We need a part that holds a small loudspeaker down on the floor of a toy's chassis. The speaker is 28 mm across and 6.6 mm high, and lies face down in a shallow ring; its flat back is 16 mm across. Take the centre of that back as datum. Two posts stand 19.5 mm to either side of it, with tops 0.1 mm above the speaker's back and pilot holes for 2.6 mm screws.

The speaker weighs 7 g, and a drop can throw it upward with about 7 N. It must not rattle. You have 26 mm each way along the line of the posts. Cables pass beside and above it, so keep the part narrow and low. Dry indoor use; 100,000 a year.

A bar from post to post does the job. I mould it in ABS, 1.8 mm thick and 7.6 mm wide, with ends rounded about the two 2.9 mm screw holes.

The posts stand 0.1 mm proud of the speaker, so a plain bar would leave it loose. A hard pad 0.1 mm high would just meet the speaker's back but squeeze nothing, so a speaker 0.1 mm low would be loose by as much and rattle. So the bar's middle steps up 1 mm, over a little more than the width of the speaker's back. A soft foam pad, 7 x 10 mm and 2 mm thick, stuck under the middle, is squeezed into a gap of 1.1 mm, and still presses if the heights are 0.3 mm out. The bar's ends stay down on the posts, as feet under them would lift the screw heads toward the cables. The 8 mm screws keep 6.2 mm in the posts.

A rib 1.2 mm wide runs along the top between the screw heads. It stands 2.5 mm above the raised middle and makes it more than four times as stiff as the bar alone. At 7 N over the 39 mm span the bending moment is 7 x 39 / 4 = 68 N mm, which gives about 13 MPa at the rib's crest, low for ABS. The mould parts at the underside and needs no slide.

The model, in build123d:

```python
"""Speaker clamp. X runs from post to post and Z up; z = 0 is the underside of the bar's ends, 0.1 mm above the speaker's back."""

import math
from build123d import *

WALL = 1.8
DRAFT = 1.0
SCREW = dict(d=2.6, length=8, head=4.9, height=2.16, pilot=2.1, clear=2.9, boss=5.5, well=5.4, flange=1.8)
SPEAKER_SPAN = 19.5


def spot(axis, a, b, h):
    """The point (a, b) of an outline, at h along its axis."""
    return {"z": Vector(a, b, h), "y": Vector(a, h, b), "x": Vector(h, a, b)}[axis]


def polar(radius, angle, centre=(0, 0)):
    return centre[0] + radius * math.cos(math.radians(angle)), centre[1] + radius * math.sin(math.radians(angle))


def bearing(a, b):
    """The direction from a to b, in degrees."""
    return math.degrees(math.atan2(b[1] - a[1], b[0] - a[0]))


def rect(a0, a1, b0, b1, radius=0):
    return [(a0, b0, radius), (a1, b0, radius), (a1, b1, radius), (a0, b1, radius)]


def arc(centre, radius, start, end):
    """The corners of an arc about a centre."""
    count = math.ceil(abs(end - start) / 100)
    step = (end - start) / count
    return [(*polar(radius / math.cos(math.radians(step / 2)), start + (k + 0.5) * step, centre), radius) for k in range(count)]


def around(*circles):
    """The outline of a belt laid anticlockwise round circles (a, b, radius)."""
    normals = [bearing(p, q) - math.degrees(math.acos((p[2] - q[2]) / math.dist(p[:2], q[:2]))) for p, q in zip(circles, circles[1:] + circles[:1])]
    return [c for k, circle in enumerate(circles) for c in arc(circle, circle[2], normals[k - 1], normals[k - 1] + (normals[k] - normals[k - 1]) % 360)]


def outline(corners, h=0, axis="z", inset=0, least=0.2):
    """The sketch of an outline, moved inward by inset; a rounded corner keeps the least radius."""
    points = [Vector(*c[:2]) for c in corners]
    ways = [(q - p).normalized() for p, q in zip(points, points[1:] + points[:1])]
    sense = math.copysign(1, sum(p.cross(q).Z for p, q in zip(points, points[1:] + points[:1])))
    runs = []
    for corner, point, before, after in zip(corners, points, ways[-1:] + ways, ways):
        turn = math.atan2(before.cross(after).Z, before.dot(after))
        point += Vector(0, 0, sense).cross(before + after) * (inset / (1 + before.dot(after)))
        if len(corner) < 3 or not corner[2]:
            runs.append([point])
            continue
        radius = max(corner[2] - inset * sense * math.copysign(1, turn), least)
        reach = radius * math.tan(abs(turn) / 2)
        runs.append([point - before * reach, point + (after - before).normalized() * (radius / math.cos(turn / 2) - radius), point + after * reach])
    runs, edges = [[spot(axis, p.X, p.Y, h) for p in run] for run in runs], []
    for run, following in zip(runs, runs[1:] + runs[:1]):
        if len(run) == 3:
            edges.append(Edge.make_three_point_arc(*run))
        if (following[0] - run[-1]).length > 1e-5:
            edges.append(Edge.make_line(run[-1], following[0]))
    return Face(Wire(edges))


def profile(corners, inset=0):
    """The half section (radius, z) of a round piece, to revolve about Z."""
    return outline(corners, 0, "y", inset)


def prism(corners, start, end, axis="z", inset=0, taper=DRAFT, edge=0):
    """An extrusion that is widest at start and draws in toward end, where its edge may be rounded."""
    way = spot(axis, 0, 0, end - start)
    solid = Solid.extrude(outline(corners, start, axis, inset, 0.2 + way.length * math.tan(math.radians(taper))), way)
    if taper:
        sides = solid.faces().sort_by(Axis((0, 0, 0), way))[1:-1]
        solid = solid.draft(sides, Plane(spot(axis, 0, 0, start), z_dir=way), taper)
    return solid.fillet(edge, solid.faces().sort_by(Axis((0, 0, 0), way))[-1].edges()) if edge else solid


def turned(corners, at=(0, 0), axis="z", inset=0):
    """A body of revolution from its half section (radius, place along the axis)."""
    corners = [(c[0] or -inset, *c[1:]) for c in corners]
    return Solid.revolve(profile(corners, inset), 360, Axis.Z).transform_shape(Plane(spot(axis, *at, 0), spot(axis, 1, 0, 0), spot(axis, 0, 0, 1)).reverse_transform)


def cone(at, d, start, end, axis="z", taper=0.6, edge=0):
    """A pin or bore that is d across at its end, and wider by its draft at its start."""
    return turned([(0, start), (d / 2 + abs(end - start) * math.tan(math.radians(taper)), start), (d / 2, end, edge), (0, end)], at, axis)


def put(*solids, pair=False, within=None, mode=Mode.ADD):
    """Adds features to the piece in hand; pair repeats them on the right side, within trims them to a body."""
    solids = [*solids, *(s.mirror(Plane.XZ) for s in solids if pair)]
    add([part for s in solids for part in (s & within if within else s).solids()], mode=mode)


def cut(*solids, pair=False):
    put(*solids, pair=pair, mode=Mode.SUBTRACT)


def holes(points, d, start, end, axis="z"):
    return [cone(at, d, start, end, axis, 0) for at in points]


with BuildPart() as clamp:
    # the middle steps up 1 mm, clear of the speaker's back, and a foam pad 2 mm thick is stuck under it
    side = [(-25, -1), (-11, -1), (-9, 1), (9, 1), (11, -1), (25, -1), (25, WALL), (10.8, WALL), (9.8, WALL + 1), (-9.8, WALL + 1), (-10.8, WALL), (-25, WALL)]
    put(prism(around((-SPEAKER_SPAN, 0, 3.8), (SPEAKER_SPAN, 0, 3.8)), 0, WALL + 2) & prism(side, -5, 5, "y", taper=0))
    put(prism(rect(-SPEAKER_SPAN + 4, SPEAKER_SPAN - 4, -0.6, 0.6), WALL - 0.2, WALL + 3.5))
    cut(*holes([(way * SPEAKER_SPAN, 0) for way in (1, -1)], SCREW["clear"], 0, WALL))

result = clamp.part
```
